Rear half of a tilting camera head, one per drone, 100,000 a year. Datum: the tilt axis at the centreline; x left, w forward, z up.

The front half meets it at w = 0. The outline there is 25 mm at its widest and runs from z -11.3 to 11.4. Two 3.1 mm bosses on the front half reach back to w = -0.8 at (x, z) = (-5.6, 7) and (6.4, -7), for 1.4 x 5 mm screws from behind.

The head turns from level to 90° down between cheeks 35 mm apart, in bearings 6.9 mm across that reach out to x = ±19.1. The servo's 3.6 mm drive passes through the left one. Behind the axis there is room for a 14 mm radius.

This half holds the servo: x -6.5 to 7, w -10.1 to 3.4, z ±3.1. Ribs on the front half end at w = 3.5 and keep it from sliding out forward. It reacts up to 15 mN m about the tilt axis. Four thin leads leave at the rear, below the axis.

The servo turns the head by pushing on its own pocket, so the pocket comes first. Ribs across the back are cut to the servo's outline with 0.02 mm to spare at the bottom, widening forward by half a degree so that it slides in. Its 15 N mm, taken over about 10 mm of depth, is only 1.5 N on the ribs.

ABS, injection moulded with 1.0 mm walls that thicken to about 1.5 mm on the slopes at the rear, keeps the moving mass low. The shell narrows to the rear, and its corners stay within 12.7 mm of the axis, inside the 14 mm allowed.

Each side carries half of a 14.6 mm trunnion and a 6.6 mm journal, bored for the servo's drive. Splitting them on the axis lets both halves leave the mould without slides.

The front half's bosses enter sockets 0.8 mm deep, which line the journals up before the screws pull tight. A slot of about 7 x 3 mm at the lower rear passes the leads and is shaped by the mould's own halves.

The part in CadQuery (millimetres):

```python
"""Camera back. The origin is on the tilt axis at the centreline. Forward (w) is -Y, so levels on the XZ plane are w."""

import math
import cadquery as cq

WALL, THIN, RIB = 1.1, 1.0, 1.1
DRAFT, SHUT_OFF = 1, 3  # degrees: on walls, and where the halves of a mould close on each other
FIT = 0.1  # play between mouldings that are put together
REGISTER = 0.8  # depth to which a boss enters its mate, and so locates two halves
SMALL = dict(d=1.4, length=5, head=2.7, high=1.16, pilot=1.1, clear=1.7, well=3.2, boss=3.1)
HEAD_OUTLINE = [(9.6, -11.3), (10.2, -0.2), (12.5, 7.6), (9.6, 11.4)]
HEAD_BACK = 11.5
HEAD_TAIL = [(9.2, -5.4), (9.6, -0.2), (10, 3.6), (8.8, 5.4)]
TRUNNION_D, TRUNNION_END, TRUNNION_RIBS, JOURNAL_D, JOURNAL_END = 14.6, 17, (13.6, 15.4), 6.6, 18.8
LUG_X = (18.85, 19.85)
HEAD_SCREWS = [(-5.6, 7), (6.4, -7)]
SERVO = (13.5, 13.5, 6.2)
SERVO_X = 7
SERVO_NOSE = 3.4
HORN_D = 4.4


def both(half):
    """A whole outline from its +x half."""
    return [*half, *((-u, v) for u, v in reversed(half) if u)]


def span(u0, u1, v0, v1):
    return [(u0, v0), (u1, v0), (u1, v1), (u0, v1)]


def around(at, size):
    return span(at[0] - size[0] / 2, at[0] + size[0] / 2, at[1] - size[1] / 2, at[1] + size[1] / 2)


def inset(points, by):
    """The outline moved inward, with mitred corners."""
    points = [cq.Vector(*p) for p in points]
    sides = list(zip(points, points[1:] + points[:1]))
    way = math.copysign(1, sum(a.cross(b).z for a, b in sides))
    normals = [cq.Vector(0, 0, way).cross(b - a).normalized() for a, b in sides]
    return [
        (p + (m + n) * (by / (1 + m.dot(n)))).toTuple()[:2]
        for p, m, n in zip(points, normals[-1:] + normals, normals)
    ]


def outline(points, level, r=0):
    """A closed wire on the XZ plane at the level, with its corners rounded to r."""
    wire = cq.Wire.makePolygon([cq.Vector(u, v, level) for u, v in points], close=True)
    if r:
        wire = wire.fillet2D(r, wire.Vertices())
    return wire.moved(cq.Location(cq.Plane.named("XZ")))


def tapered(points, start, end, draft, r=0):
    """The outline at level start, drawn to level end; it shrinks on the way by the draft."""
    lean = abs(end - start) * math.tan(math.radians(draft))
    return cq.Solid.makeLoft([outline(points, start, r), outline(inset(points, lean), end, r)], True)


def peg(at, start, end, d, draft):
    """A round boss or core pin, d across at level start; it shrinks on the way to level end by the draft."""
    length = abs(end - start)
    base, way = cq.Vector(at[0], -start, at[1]), cq.Vector(0, math.copysign(1, start - end), 0)
    if not draft:
        return cq.Solid.makeCylinder(d / 2, length, base, way)
    return cq.Solid.makeCone(d / 2, d / 2 - length * math.tan(math.radians(draft)), length, base, way)


def trunnions(wall=0.0):
    r = TRUNNION_D / 2 - wall
    if wall:
        end = TRUNNION_END - wall
        profile = [(-end, 0), (-end + 0.2, r), (end - 0.2, r), (end, 0)]
    else:
        grooves = [p for x in TRUNNION_RIBS for p in ((x - 0.35, r), (x, r - 0.25), (x + 0.35, r))]
        half = [
            *grooves,
            (TRUNNION_END - 0.2, r),
            (TRUNNION_END, JOURNAL_D / 2),
            (JOURNAL_END - 0.1, JOURNAL_D / 2),
            (JOURNAL_END, 0),
        ]
        profile = [*((-x, v) for x, v in reversed(half)), *half]
    return cq.Workplane("XZ").polyline(profile).close().revolve(360, (0, 0, 0), (1, 0, 0))


def head_rear_body(wall=0.0):
    rows = [
        (HEAD_OUTLINE, wall, 0),
        (HEAD_OUTLINE, wall + 0.15, -4.5 + wall / 3),
        (HEAD_TAIL, wall * 1.1, -HEAD_BACK + wall),
    ]
    return cq.Solid.makeLoft([outline(inset(both(half), by), w, 1.6 - wall) for half, by, w in rows], True)


def journal_bore():
    return cq.Workplane("YZ").circle((HORN_D + 0.3) / 2).extrude(LUG_X[1] + 1, both=True)


def servo_plan(play=0.0):
    """The servo's case seen from the front."""
    return inset(span(SERVO_X - SERVO[0], SERVO_X, -SERVO[2] / 2, SERVO[2] / 2), -play)


# Screw bosses, ribs and the servo's seat
inside = cq.Workplane("XY")
for p in HEAD_SCREWS:
    inside = inside.union(peg(p, 0, -HEAD_BACK, SMALL["well"] + 2 * WALL, -DRAFT))
for p in HEAD_SCREWS:
    inside = inside.cut(peg(p, -REGISTER, 0.1, SMALL["boss"] + 1.5 * FIT, -5))
for x in (-1.5, 2):
    inside = inside.union(tapered(span(x - RIB / 2, x + RIB / 2, -12, 12), -0.5, -HEAD_BACK, -0.5))
for x in (SERVO_X + 0.8, SERVO_X - SERVO[0] - 0.8):
    inside = inside.union(tapered(span(x - RIB / 2, x + RIB / 2, -2.5, 2.5), -3, -HEAD_BACK, -0.5))
inside = inside.intersect(head_rear_body(THIN / 2))
inside = inside.cut(tapered(servo_plan(0.02), SERVO_NOSE - SERVO[1], 1, -0.5))

# Shell with the rear halves of the trunnions
back = (
    trunnions()
    .intersect(cq.Workplane("XY").box(300, 20, 300, centered=(True, False, True)))
    .union(head_rear_body())
    .cut(head_rear_body(THIN))
    .cut(trunnions(WALL))
    .cut(journal_bore())
    .union(inside)
)

# Counterbores and clearance holes for the screws
seat = -REGISTER - THIN
for p in HEAD_SCREWS:
    back = back.cut(peg(p, seat, -HEAD_BACK - 1, SMALL["well"], -DRAFT))
    back = back.cut(peg(p, seat - 0.1, seat + WALL + 0.2, SMALL["clear"], 0))

# Slot for the leads
back = back.cut(tapered(around((-4, -6.4), (7.4, 3)), -HEAD_BACK - 1, -6, SHUT_OFF, 1))

result = back
```
